The round motor housing of a fan nods on a fixed column that enters through a slot in its underside. Fingers must not get in beside the column.

Datum: the column's middle where it crosses the housing's inner wall, with the column square to it; forward is positive.

- Housing wall: 63.9 mm inside radius, along the direction of travel.
- Slot: 39 mm wide at the back and 45 mm at the front, to be covered from −45 to +37 mm.
- Column: 36 mm across. It leans up to 31.6° as it moves 19.7 mm back, and 21.6° as it moves 12.7 mm forward.
- Two rails, about 55 mm apart, guide the rear half. Inside they are 3.1 mm high at their front end, at −10 mm, and narrow to 1.8 mm at −78 mm.
- Free length inside: −82 to +70 mm.
- It is fitted from the side, with the column already in place.
- Quantity: 30,000 a year; quiet, no grease.

The opening moves with the column, so the cover has to travel too. I let the column push it: no spring and no drive. It is a curved plate, 1.6 mm thick, that follows the housing's inner wall and slides in the rails with 1.5 mm of play at their front end and 0.2 mm where it comes furthest back. PP slides quietly on the housing, and the part moulds in a plain two-part tool.

Its length follows from both ends of travel. It reaches 58 mm back, so after moving 12.7 mm forward it still covers the slot's end at −45, to within 2 mm if it slips on by the notch's play. It reaches 56 mm forward, which ends within 1 mm of +37 when the column is fully back.

The notch is 43.5 mm long. At 31.6° the 36 mm column measures 42.3 mm along the wall, plus 1 mm for the plate's thickness, so it just passes. The notch is open at one side, so the plate slips past the column, which has to stand upright for that. At its full length that side would let a finger in: with the column upright and the notch's 7.5 mm of play all at one end, the corner between column, notch and slot would take a round of about 13 mm, and a test finger is 12 mm. So the notch narrows to 37 mm from 12 mm off the column's middle out to the open edge. The upright column still passes, the leaning one is only about 33 mm long there, and the corner then takes no more than about 11 mm. The plate is 52.6 mm wide, to run between the rails.

The part in CadQuery (millimetres):

```python
"""Shutter. Slides with the neck and keeps fingers out of the cup's slot; z runs from the neck's middle."""

from math import radians, sin, tan
import cadquery as cq

WALL = 2.5
NECK_D = 36
CUP_D = 136
CUP_SEAM = -16
CUP_END = -171
CUP_DRAFT = 0.6
SHUTTER_REAR = 58
SHUTTER_FRONT = 56
SHUTTER_NOTCH = 43.5
SHUTTER_MOUTH = 37  # the notch's length toward its open side: the upright column passes, a finger doesn't
MOUTH_START = 12  # from the neck's middle
SHUTTER_T = 1.6
SHUTTER_ARC = 25


def slope(angle):
    return tan(radians(angle))


def cup_radius(z):
    return CUP_D / 2 + (z - CUP_SEAM) * slope(CUP_DRAFT)


r = cup_radius(CUP_END) - WALL
length = SHUTTER_REAR + SHUTTER_FRONT
strip = cq.Workplane("XY", origin=(0, 0, -SHUTTER_REAR)).box(
    2 * r * sin(radians(SHUTTER_ARC)) - 1.4, r, length, centered=(True, True, False)
)
notch = (
    cq.Workplane("XY", origin=(-NECK_D / 2 - 1, 0, 0))
    .box(NECK_D / 2 + 1 + MOUTH_START, r, SHUTTER_NOTCH, centered=(False, True, True))
    .edges("|Y and <X")
    .fillet(12)
)
mouth = cq.Workplane("XY").box(2 * NECK_D, r, SHUTTER_MOUTH, centered=(False, True, True))
shutter = (
    cq.Workplane("XY", origin=(0, r, -SHUTTER_REAR))
    .circle(r)
    .circle(r - SHUTTER_T)
    .extrude(length)
    .intersect(strip)
    .cut(notch)
    .cut(mouth)
)

result = shutter
```
